Robot forearm, from the roll joint J4 to the wrist's tilt joint J5. Datum: J4 axis along x, seam to the elbow at x 0; mm.

- J4 output: face 78 across at x 6, six M5 on 64, a 4 hole for the head of a stepped pin, whose 3 shank is pressed into the forearm. Screws must be reachable with the wrist and the J5 motor off.
- Elbow seal: 110 lip between x −1 and −9, on a bought 0.28 sleeve.
- J5 along y at x 470. The wrist is 88 wide and sweeps radius 106.
- J5 reducer, on the face y −54: neck 62, eight M4 on 71.
- Cable trunnion, on y +54: spigot 54, four M4 on 65.
- Cables come through J4 in a sleeve, whose 52 flange the forearm holds in the output; their clip in the tube takes one M4 at x 100, y −14, z −21.
- J5 motor, 60 square, 110 long, lies across at x 300; its plate has M4 at ±43, ±31.
- Covers close both sides, fourteen M4 each.
- At J5: 150 N and 26 N m, 2.5 times that in motion.
- IP67; 500 a year.

Every kilogram here loads the shoulder, so it is aluminium, sand cast round a core. It is a tube with open sides that ends in a fork; belt, motor and cables go in from the sides, and covers close them.

The tube is 110 mm high, with 7 mm walls above and below. Where the sides are open, these bend most: 2.5 × 150 / 2 N × 160 mm makes about 30 MPa, which A356 bears.

The fork is 91 mm wide inside, 1.5 mm clear of the wrist on each side, and 112 mm deep for the 106 mm sweep. Both cheeks are faced and bored for reducer and trunnion.

A 12 mm web with a 4 mm pilot sits on the J4 output. Its screws lie deep in the tube, so the wall behind the fork has six threaded ports in line with them. Before the wrist and the J5 motor are fitted, a straight driver goes through, and plugs close the ports afterwards.

The model, in build123d:

```python
"""Forearm."""

import functools
import math
from collections import namedtuple
from build123d import *

X, Y, Z = Vector(1, 0, 0), Vector(0, 1, 0), Vector(0, 0, 1)
FOREARM_REACH = 680
NOSE_X = 210  # J3 to the seam between elbow housing and forearm
FORK_X = FOREARM_REACH - NOSE_X
STOCK, DRAFT = 3, 1  # machining stock and draft of the castings
PRESS = 0.02  # a seat is this much smaller than the bearing or dowel that is pressed in
LEAD = 0.8  # lead-in of bores and spigots
EDGE = 0.4  # chamfer on the cut edges that a hand meets
PILOT = 4  # depth of the recess that centres a link on its reducer's output
PIN_SHANK = {3: 2.5, 4: 3, 6: 4, 8: 6}
MARK_D, MARK_DEPTH = 3, 5  # reamed zero holes, one on each side of a joint, for a gauge with two pins
PITCH = {3: 0.5, 4: 0.7, 5: 0.8, 6: 1, 8: 1.25, 10: 1.5, 12: 1.75, 16: 2, 20: 2.5}
CLEAR = {3: 3.4, 4: 4.5, 5: 5.5, 6: 6.6, 8: 9, 10: 11, 16: 18, 20: 22}
Motor = namedtuple("Motor", "frame length flange pilot circle screw shaft stub key plug watts kg end_screw", defaults=(None,))
J5_MOTOR = Motor(60, 110, 7, 50, 70, 4, 11, 21, 4, 10, 200, 1.3)
Reducer = namedtuple("Reducer", "d flange spigot back neck neck_top out face circle screw count out_circle out_screw out_angles dowel input_d input_top bore")
J4_GEAR = Reducer(110, 12, 86, 14, 90, 29.5, 78, 34, 100, 4, 8, 64, 5, range(30, 360, 60), 4, 38, 18, 29)
WRIST_GEAR = Reducer(79, 6, 48, 2.5, 62, 25.5, 40, 30, 71, 4, 8, 27, 5, range(30, 360, 60), 3, 18, 12, 10)
CLIP_REACH = 21
CLIP_H = 14
NOSE_R = 73
J4_SEAT_X = 182
J4_SEAL = (110, 130, 8)
J4_TRACK = (109.44, 110, 10)
FOREARM_HALF, FOREARM_SIDE, FOREARM_WALL, COLLAR_L = 55, 54, 7, 10
FORK_GAP, FORK_DEPTH, FOREARM_FLANGE = 45.5, 112, 11.5
SIDE_RIM = 13
SIDE_SCREW_X = (46, 149, 251, 353, 431)
SIDE_SCREW_Z = 47.5
J5_CENTRES = 170
TRUNNION_D = 54
TRUNNION_CIRCLE = 65
FORK = Vector(FORK_X, 0, 0)
Seat = namedtuple("Seat", "at way d height inner lead back", defaults=(0, 0, False))
Pocket = namedtuple("Pocket", "plane length width r height")
Rim = namedtuple("Rim", "plane outline inside", defaults=(False,))
Holes = namedtuple("Holes", "spots way d depth kind drilled pitch sink", defaults=("drill", 0, 0, None))


def facing(at, way):
    """The plane at a point that looks along way."""
    way = Vector(way).normalized()
    across = Y if abs(way.X) > 0.5 else X
    return Plane(at, x_dir=across - way * across.dot(way), z_dir=way)


def polar(r, angle, axis=Z):
    """A point at radius r about an axis; the angle counts from x (from y, about x) and rises toward z (toward y, about z)."""
    u, v = (X, Y) if abs(axis.Z) else (X, Z) if abs(axis.Y) else (Y, Z)
    return u * (r * math.cos(math.radians(angle))) + v * (r * math.sin(math.radians(angle)))


def circle(at, axis, d, angles):
    """Points on a bolt circle: at the given angles, or a count of them half a step off the axes."""
    angles = [(k + 0.5) * 360 / angles for k in range(angles)] if isinstance(angles, int) else angles
    return [Vector(at) + polar(d / 2, a, axis) for a in angles]


def corners(a, b, at=(0, 0)):
    return [(at[0] + i * a, at[1] + j * b) for i, j in ((1, 1), (-1, 1), (-1, -1), (1, -1))]


def on(plane, spots, z=0):
    return [plane.from_local_coords((*spot, z)) for spot in spots]


def tapped(spots, way, m, depth, through=False, pitch=None):
    pitch = pitch or PITCH[m]
    return Holes(spots, way, m, depth + (2 * pitch if through else 0), "tap", depth + (4 if through else 3) * pitch, pitch)


def clearance(spots, way, m, depth, sink=None):
    return Holes(spots, way, CLEAR[m], depth, sink=sink)


def reamed(spots, way, d, depth):
    return Holes(spots, way, d, depth, "ream", depth + 2)


def beside_rim(rim, off, z=0):
    """A line that keeps "off" from a rim, on the side away from the metal, at height z over its face."""
    return rim.plane * rim.outline.outer_wire().offset_2d(-off if rim.inside else off, Kind.INTERSECTION).moved(Pos(0, 0, z))


def rod(at, way, d, length, end_d=None):
    """A cylinder, or a cone, from a point along way."""
    plane = facing(at, way)
    return Solid.make_cone(d / 2, end_d / 2, length, plane) if end_d else Solid.make_cylinder(d / 2, length, plane)


def turned(profile, at=(0, 0, 0), way=Z):
    """A solid of revolution from a closed profile of (diameter, height)."""
    plane = facing(at, way)
    outline = Wire.make_polygon([plane.from_local_coords((d / 2, 0, z)) for d, z in profile])
    return Solid.revolve(Face(outline), 360, Axis(plane.origin, plane.z_dir))


def slab(plane, length, width, r, height, taper=0):
    """A rounded rectangle, raised from a plane."""
    with BuildPart() as part:
        with BuildSketch(plane):
            SlotOverall(length, width) if 2 * r >= width else RectangleRounded(length, width, r)
        extrude(amount=height, taper=taper)
    return part.part


def roof(plane, size=500):
    """All that lies above a face that runs across the parting (y = 0 of the piece), given as a shallow ridge for draft."""
    side = Y * (size / 2) - plane.z_dir * (size / 2 * math.tan(math.radians(1.05 * DRAFT)))
    ridge, along = plane.origin - Y * plane.origin.Y, plane.z_dir.cross(Y)
    points = [ridge, ridge + side, ridge + side + plane.z_dir * size, ridge + side - Y * size + plane.z_dir * size, ridge + side - Y * size]
    return Solid.extrude(Face(Wire.make_polygon([p - along * size for p in points])), along * 2 * size)


def core_d(holes):
    """The drill that goes before a tap or reamer."""
    return round(holes.d - (holes.pitch - 0.001 if holes.kind == "tap" else 0.2), 1)


def cutters(feature):
    """The solids that one feature takes away."""
    if isinstance(feature, Pocket):
        return [slab(*feature)]
    if isinstance(feature, Rim):
        cone = Solid.make_loft([beside_rim(feature, EDGE, -2 * EDGE), beside_rim(feature, -2 * EDGE, EDGE)], ruled=True)
        return [cone if feature.inside else Solid.extrude(Face(beside_rim(feature, 2 * EDGE, -2 * EDGE)), feature.plane.z_dir * 3 * EDGE) - cone]
    if isinstance(feature, Seat):
        d, h, lead = feature.d, feature.height, feature.lead
        mouth = [(d, lead - LEAD), (d + 2 * LEAD, lead), (d + 2 * LEAD, h)] if lead else [(d, h)]
        return [turned([(feature.inner, 0), (d, 0), *dict.fromkeys(mouth), (feature.inner, h)], feature.at, feature.way)]
    d, depth = feature.d, feature.depth
    core = core_d(feature)
    foot = [(0, -feature.drilled), (core, -feature.drilled), (core, -depth)] if feature.drilled else [(0, -depth)]
    top = [(d, 0), (feature.sink[0], 0), feature.sink, (0, feature.sink[1])] if feature.sink else [(d, 1), (0, 1)]
    return [turned([*foot, (d, -depth), *top], spot, feature.way) for spot in feature.spots]


def cut(*solids):
    add(list(solids), mode=Mode.SUBTRACT)


def machine(features):
    """Cuts seats, pockets, rims and holes into the part that is being built."""
    for feature in features:
        cut(*cutters(feature))


def output_seat(gear, at, way, web, press=PRESS):
    """Screw holes and dowel hole of a link that sits on a reducer's output; way looks at the reducer."""
    return [clearance(circle(at, way, gear.out_circle, gear.out_angles), way, gear.out_screw, web + STOCK + 1),
            reamed(circle(at, way, gear.out_circle, [0]), way, PIN_SHANK[gear.dowel] - press, gear.dowel + 1)]


def zero_hole(at, way):
    return Holes([Vector(at)], way, MARK_D, MARK_DEPTH, "ream")


def side_outline(inset=0):
    """The outline of the forearm's side: square at the collar, round about J5."""
    half, start = FOREARM_HALF - inset, COLLAR_L + 1 + inset
    with BuildSketch() as outline:
        with BuildLine():
            Polyline((FORK_X, half), (start, half), (start, -half), (FORK_X, -half))
            ThreePointArc((FORK_X, -half), (FORK_X + half, 0), (FORK_X, half))
        make_face()
        fillet(outline.vertices().group_by(Axis.X)[0], max(20 - inset, 6))
    return outline.sketch.face()


SIDE_SCREWS = [(x, side * SIDE_SCREW_Z) for x in SIDE_SCREW_X for side in (1, -1)] + [tuple(FORK + polar(SIDE_SCREW_Z, a))[:2] for a in (75, 0, -75)] + [(COLLAR_L + 8.5, 0)]
J4_FACE_X = J4_SEAT_X + J4_GEAR.face - NOSE_X
FOREARM_WEB = 12
J5_MOTOR_X = FORK_X - J5_CENTRES
J5_PLATE_SCREWS = corners(43, 31)
FOREARM_FACES = [Pocket(facing(((COLLAR_L + FORK_X + 70) / 2, side * FOREARM_SIDE, 0), Y * side), FORK_X + 70 - COLLAR_L, 2 * FOREARM_HALF + 30, 10, 20) for side in (-1, 1)]
FOREARM_TAPS = [[tapped([Vector(x, side * FOREARM_SIDE, z) for x, z in SIDE_SCREWS if (x > FORK_X - FORK_DEPTH) == fork], Y * side, 4, 8.5 if fork else 7.5, through=fork) for fork in (False, True)] for side in (-1, 1)]
FOREARM_NEAR = [FOREARM_FACES[0], Seat(FORK - Y * (FORK_GAP - 1), -Y, WRIST_GEAR.neck, FOREARM_SIDE - FORK_GAP + 1, 0, FOREARM_SIDE - FORK_GAP + 1), *FOREARM_TAPS[0],
                tapped(circle(FORK - Y * FOREARM_SIDE, Y, WRIST_GEAR.circle, WRIST_GEAR.count) + [Vector(J5_MOTOR_X + x, -FOREARM_SIDE, z) for x, z in J5_PLATE_SCREWS], -Y, 4, FOREARM_FLANGE, through=True)]
FOREARM_FAR = [FOREARM_FACES[1], Seat(FORK + Y * (FORK_GAP - 1), Y, TRUNNION_D, FOREARM_SIDE - FORK_GAP + 1, 0, FOREARM_SIDE - FORK_GAP + 1), *FOREARM_TAPS[1],
               tapped(circle(FORK + Y * FOREARM_SIDE, Y, TRUNNION_CIRCLE, 4), Y, 4, 9, through=True)]
FOREARM_END = [Seat(X * -10, -X, J4_SEAL[0] + 10, STOCK + 2, 60), Seat(X * 1, -X, 2 * NOSE_R + 6, 11, J4_TRACK[0] + 4 * PRESS), Seat(X * (J4_FACE_X - PILOT), -X, J4_GEAR.neck + 3, J4_FACE_X - PILOT + 10, 30),
               Seat(X * J4_FACE_X, -X, J4_GEAR.out, PILOT, 30, PILOT), Seat(X * (J4_FACE_X + FOREARM_WEB + 3), -X, 46, FOREARM_WEB + 3),
               Seat(X * (J4_FACE_X + FOREARM_WEB), X, 75, 4, 44, back=True), *output_seat(J4_GEAR, X * J4_FACE_X, -X, FOREARM_WEB)]
FORK_WALL, ACCESS_D, LUG_T = 9, 10, 7
ACCESS_PORTS = circle(X * (FORK_X - FORK_DEPTH), X, J4_GEAR.out_circle, J4_GEAR.out_angles)  # a straight driver reaches the J4 output screws through them
FOREARM_CLIP = facing((100, -CLIP_H, 0), Y)
FOREARM_JIG = [tapped(ACCESS_PORTS, X, ACCESS_D, FORK_WALL, through=True, pitch=1), tapped(on(FOREARM_CLIP, [(0, CLIP_REACH)]), Y, 4, LUG_T, through=True),
               zero_hole((COLLAR_L - 4, 0, NOSE_R), Z), zero_hole(FORK + Vector(0, FOREARM_SIDE - 4, -FOREARM_HALF), -Z)]


@functools.cache
def forearm_outer():
    """The forearm as cast, parted on y = 0."""
    with BuildPart() as part:
        outline = facing((0, 0, 0), Y) * side_outline(-1)
        for side in (1, -1):
            extrude(outline, FOREARM_SIDE + STOCK, dir=Y * side, taper=DRAFT)
        with BuildSketch(Plane.XZ) as collar:
            with BuildLine():
                Polyline((70, 50), (70, 0), (-16, 0), (-16, J4_SEAL[0] / 2 + STOCK), (-STOCK, J4_SEAL[0] / 2 + STOCK), (-STOCK + 2, NOSE_R), (COLLAR_L + 2, NOSE_R))
                Spline((COLLAR_L + 2, NOSE_R), (36, 63), (70, 50), tangents=((1, -0.15), (1, -0.25)))
            make_face()
        revolve(axis=Axis.X)
        cut(roof(facing(X * (-10 - STOCK), -X)))
    return part.part


@functools.cache
def forearm_room():
    """The forearm's core: the tube, its windows, the gap of the fork and the bores, with their prints."""
    half, start, end = FOREARM_HALF - FOREARM_WALL, J4_FACE_X + FOREARM_WEB + 2, FORK_X - FORK_DEPTH - FORK_WALL
    window = FOREARM_HALF - SIDE_RIM - 1
    with BuildPart() as part:
        add(slab(facing(((start + end) / 2, FOREARM_FLANGE - FOREARM_SIDE, 0), Y), end - start, 2 * half, 8, 2 * (FOREARM_SIDE - FOREARM_FLANGE)))
        add(slab(facing(((26 + end - 2) / 2, 0, 0), Y), end - 2 - 26, 2 * window, 14, FOREARM_SIDE + 30))
        add(slab(facing((132, 0, 0), -Y), 212, 2 * window, 14, FOREARM_SIDE + 30))
        add(slab(facing((J5_MOTOR_X, 0, 0), -Y), J5_MOTOR.frame + 12, 2 * window, 6, FOREARM_SIDE + 30))
        add(slab(Plane((FORK_X - FORK_DEPTH + 100, 0, -FOREARM_HALF - 25)), 200, 2 * FORK_GAP, 12, 2 * FOREARM_HALF + 50))
        add([rod(FORK, -Y, WRIST_GEAR.neck - 2 * STOCK, FOREARM_SIDE + 30), rod(FORK, Y, TRUNNION_D - 2 * STOCK, FOREARM_SIDE + 30)])
        add(turned([(0, -45), (J4_GEAR.out - 6, -43), (J4_GEAR.out - 6, J4_FACE_X - STOCK), (40, J4_FACE_X - STOCK), (40, start + 5), (0, start + 5)], way=X))
        cut(slab(FOREARM_CLIP.offset(-LUG_T) * Pos(0, CLIP_REACH + 13), 16, 40, 5, LUG_T))
    return part.part


with BuildPart() as part:
    add(forearm_outer())
    cut(forearm_room())
    machine(FOREARM_NEAR + FOREARM_FAR + FOREARM_END + FOREARM_JIG)

result = part.part
```
